At the top of a model car's camera mast, a level cross-shaped axle has to carry a beam that lies above it and to one side. This connector joins the two. The axle is 4.7 mm across with 1.84 mm arms, and must neither turn nor slide by itself in the connector, yet go in by hand at about 20 N. Measured from the axle's centre line, an upright friction pin stands 8 mm to the side, and the beam's joint plane is 4 mm up. The pin has a 4.8 mm shank, a 5.9 mm collar that reaches 0.8 mm past the joint plane, and a 5.6 mm snap lip 7.1 to 7.9 mm from that plane. Along the axle there is 8 mm of room. The camera and its boom weigh only 60 g; pushing the pin in takes 25 N. Yearly need: 100,000, for indoor use.

Two holes at right angles, 8 mm apart, are the whole task. The hand loads it more than the camera does: 25 N on the pin, 8 mm from the axle, twists the block with 0.2 N m. A cross-shaped hole takes that on the axle's arms, where a round one would slip.

The block is moulded in ABS. The cross hole lies in the opening direction and the pin hole is formed from the sides. The cross hole is 4.68 mm across, 0.02 mm tight, but only over a 3.8 mm land in the middle. From there it widens to both mouths, which keeps the push near 20 N.

The pin hole is 4.9 mm, with 6.1 mm counterbores for collar and lip. About 3 mm of plastic stands between the holes. Each end is rounded about its own hole, so the block measures 15.6 x 7.4 x 7.8 mm and fits the 8 mm of axle.

The part in CadQuery (millimetres):

```python
"""Short cross block. The axle runs along z through the origin; the pin stands at x = 8 along y, which is up on the car."""

import math
import cadquery as cq

PITCH = 8.0
BEAM_W, BEAM_T = 7.4, 7.8  # across the cross hole, and along it; the pin hole runs through the 7.4
HOLE_D, CBORE_D, CBORE_H = 4.9, 6.1, 0.8
AXLE_D = 4.7
AXLE_ARM = 1.84
CROSS_D, CROSS_ARM, CROSS_LAND = AXLE_D - 0.02, AXLE_ARM, 3.8  # a short land grips the axle's four tips, and some 20 N slide it
DRAFT = 0.6  # degrees, on the kit's upright walls
SLOPE = math.tan(math.radians(DRAFT))


def cross(across=CROSS_D, arm=CROSS_ARM, z=0):
    """Section of the kit's cross axle or cross hole."""
    r, a = across / 2, arm / 2
    t = math.sqrt(r**2 - a**2)
    return (
        cq.Workplane("XY", origin=(0, 0, z))
        .moveTo(t, -a)
        .threePointArc((r, 0), (t, a))
        .lineTo(a, a)
        .lineTo(a, t)
        .threePointArc((0, r), (-a, t))
        .lineTo(-a, a)
        .lineTo(-t, a)
        .threePointArc((-r, 0), (-t, -a))
        .lineTo(-a, -a)
        .lineTo(-a, -t)
        .threePointArc((0, -r), (a, -t))
        .lineTo(a, -a)
        .close()
    )


def pin_hole(x):
    """The kit's pin hole along y, with a counterbore at each face."""
    floor, face = BEAM_T / 2 - CBORE_H, PITCH / 2
    half = [(HOLE_D / 2 + floor * SLOPE, floor), (CBORE_D / 2, floor), (CBORE_D / 2 + (face - floor) * SLOPE, face), (0, face)]
    points = [(r, -y) for r, y in half[::-1]] + [(HOLE_D / 2, 0)] + half
    return cq.Workplane("XY", origin=(x, 0, 0)).polyline(points).close().revolve(360, (0, 0), (0, 1))


def cross_hole(length=PITCH, across=CROSS_D):
    """The kit's cross hole along z: a straight land in the middle, from which it widens toward both mouths."""
    widening = (length - CROSS_LAND) * SLOPE
    sections = [
        cross(across, z=CROSS_LAND / 2).val(),
        cross(across + widening, CROSS_ARM + widening, length / 2).val(),
    ]
    mouth = cq.Workplane(obj=cq.Solid.makeLoft(sections, True))
    land = cross(across, z=-CROSS_LAND / 2).extrude(CROSS_LAND)
    return land.union(mouth).union(mouth.mirror("XY"))


body = (
    cq.Workplane("XY")
    .moveTo(0, -BEAM_W / 2)
    .lineTo(PITCH + (BEAM_T + 1) / 2, -BEAM_W / 2)
    .lineTo(PITCH + (BEAM_T + 1) / 2, BEAM_W / 2)
    .lineTo(0, BEAM_W / 2)
    .threePointArc((-BEAM_W / 2, 0), (0, -BEAM_W / 2))
    .close()
    .extrude(BEAM_T / 2, taper=DRAFT)
    .mirror("XY", union=True)
)

# the pin's end is round about the pin
round_end = (
    cq.Workplane("XZ", origin=(PITCH, 0, 0))
    .moveTo(0, BEAM_T / 2)
    .threePointArc((BEAM_T / 2, 0), (0, -BEAM_T / 2))
    .lineTo(0, -PITCH)
    .lineTo(PITCH, -PITCH)
    .lineTo(PITCH, PITCH)
    .lineTo(0, PITCH)
    .close()
    .extrude(PITCH, both=True)
)

result = body.cut(round_end).cut(cross_hole()).cut(pin_hole(PITCH))
```
